In a solder feeder a driven steel roller cuts a groove into 0.8 mm wire, to let the flux out. We need the idle roller that backs the wire.

The driven roller has a plain rim of 16 mm diameter and 4.8 mm width, with a sharp edge of 16.7 mm diameter in its middle. The idle roller's axle is on a sprung lever. It should close until the two rims touch, with the axles 15 mm apart, and the edge must then stand 0.25 mm deep in the wire.

The axle is a steel shoulder screw, 3.98 mm in diameter and 5 mm long between the lever's face and its head. The wire's centre runs 2.5 mm from that face. The lever presses with 42 N, and the roller turns at about 70 rpm. There is flux dust and no regular oiling. One per machine, 200 machines a year.

The groove in this roller sets how deep the wire is cut, so it is the size to get right. With the rims touching at 15 mm between axles, the roller must be 14 mm across.

The edge reaches 8.35 mm from the driven axle. For a cut of 0.25 mm in 0.8 mm wire, the groove's floor must lie 8.35 - 0.25 + 0.8 = 8.9 mm from it. That leaves a radius of 6.1 mm here: a groove 12.2 mm in diameter and 0.9 mm deep. It is 1 mm wide, so the wire can't wander from under the edge, and centred 2.5 mm from the lever.

Brass C360 runs on the steel axle without a separate bearing. The pressure is 42 / (4 × 4.8) = 2.2 MPa at low speed. The bore is reamed to 4.05 mm, and the 4.8 mm width leaves 0.1 mm at each end. All of it is turned in one clamping.

The model, in CadQuery:

```python
"""Pinch roller."""

import cadquery as cq

LEVER_T = 4.8

# A profile of (diameter, z), revolved about z.
profile = [(4.05, 0.1), (14, 0.1), (14, 2), (12.2, 2), (12.2, 3), (14, 3), (14, LEVER_T + 0.1), (4.05, LEVER_T + 0.1)]

result = (
    cq.Workplane("XZ")
    .polyline([(d / 2, z) for d, z in profile])
    .close()
    .revolve(360, (0, 0), (0, 1))
)
```
